- Connects a servo to the panning laser head above it.
- Datum: top of the servo's horn, on its axis.
- Horn: aluminium disc, 20 mm across and 3 mm thick, with four M3 threads 7 mm from the axis. Its centre screw's head is 5.4 mm across and stands 1.5 mm proud.
- The servo's case lies 5 mm below the datum and doesn't turn.
- Head: a tube elbow with a 20 mm socket and 24.8 mm outside. Its end rests at z = 7, and an M3 screw enters through its front wall at z = 12.5.
- A laser crosses the elbow, its underside about 26 mm above the datum.
- Torque: 0.9 N m when the servo stalls. The head weighs about 0.15 kg.
- Needed yearly: 5.

Everything here is round and on one axis, so I turn it from PVC bar and drill the screw holes in a jig.

A skirt 3 mm deep, bored 20.1 mm, fits over the horn and centres the head. The four screws then only clamp and drive. At stall each carries 900 / (4 × 7) = 32 N. The skirt is as deep as the horn is thick, which leaves 2 mm above the servo's case.

The body is 31 mm across, so the elbow's end gets a full shoulder at z = 7. Above it a 19.7 mm spigot, 10 mm long, fills the socket. The horn screws pass down through the whole height, and their 5.5 mm heads just fit on the spigot's top. That hides them inside the elbow.

A 7 mm bore clears the horn's centre screw. The elbow's screw gets an M3 thread in the spigot's front, between two of the screw holes, with nearly 6 mm of plastic to bite in.

The part in build123d (millimetres):

```python
"""Turret foot. Its skirt centres on the servo's round horn, its spigot takes the elbow."""

import math
from build123d import *

M3_FREE = 3.4
EDGE = 0.3
RIM_EDGE = 1
CEMENT_GAP = 0.1
HORN_D = 20
HORN_SCREW_R = 7
HORN_SCREWS = [(HORN_SCREW_R * math.cos(math.radians(a)), HORN_SCREW_R * math.sin(math.radians(a))) for a in (45, 135, 225, 315)]
TURRET_D, TURRET_SKIRT, TURRET_H = 31, 3, 7
TURRET_SPIGOT_D = 19.7
TURRET_TOP = 17
TURRET_BORE = 7
ELBOW_SCREW_UP = 12.5


def facing(at, way):
    return Plane(at, z_dir=way).location


def steps(*rows, mode=Mode.ADD):
    """Adds to a half section the steps (diameter, from, to) of a round piece."""
    for d, start, end in rows:
        with Locations((0, start)):
            Rectangle(d / 2, end - start, align=(Align.MIN, Align.MIN), mode=mode)


def corners(section, *places):
    """The corners of a half section at (diameter, height)."""
    return [section.vertices().sort_by_distance((d / 2, z, 0))[0] for d, z in places]


with BuildPart() as foot:
    with BuildSketch(Plane.XZ) as half:
        steps((TURRET_D, -TURRET_SKIRT, TURRET_H), (TURRET_SPIGOT_D, TURRET_H, TURRET_TOP))
        steps((HORN_D + CEMENT_GAP, -TURRET_SKIRT, 0), (TURRET_BORE, 0, TURRET_TOP), mode=Mode.SUBTRACT)
        fillet(corners(half, (TURRET_D, TURRET_H), (TURRET_D, -TURRET_SKIRT)), RIM_EDGE)
        chamfer(corners(half, (HORN_D, -TURRET_SKIRT), (TURRET_SPIGOT_D, TURRET_TOP)), EDGE)
    revolve(axis=Axis.Z)
    with Locations(*HORN_SCREWS):
        Hole(M3_FREE / 2, TURRET_TOP + 1)
    with Locations(facing((0, -TURRET_SPIGOT_D / 2, ELBOW_SCREW_UP), (0, -1, 0))):
        Hole(3 / 2, TURRET_SPIGOT_D / 2)  # M3

result = foot.part
```
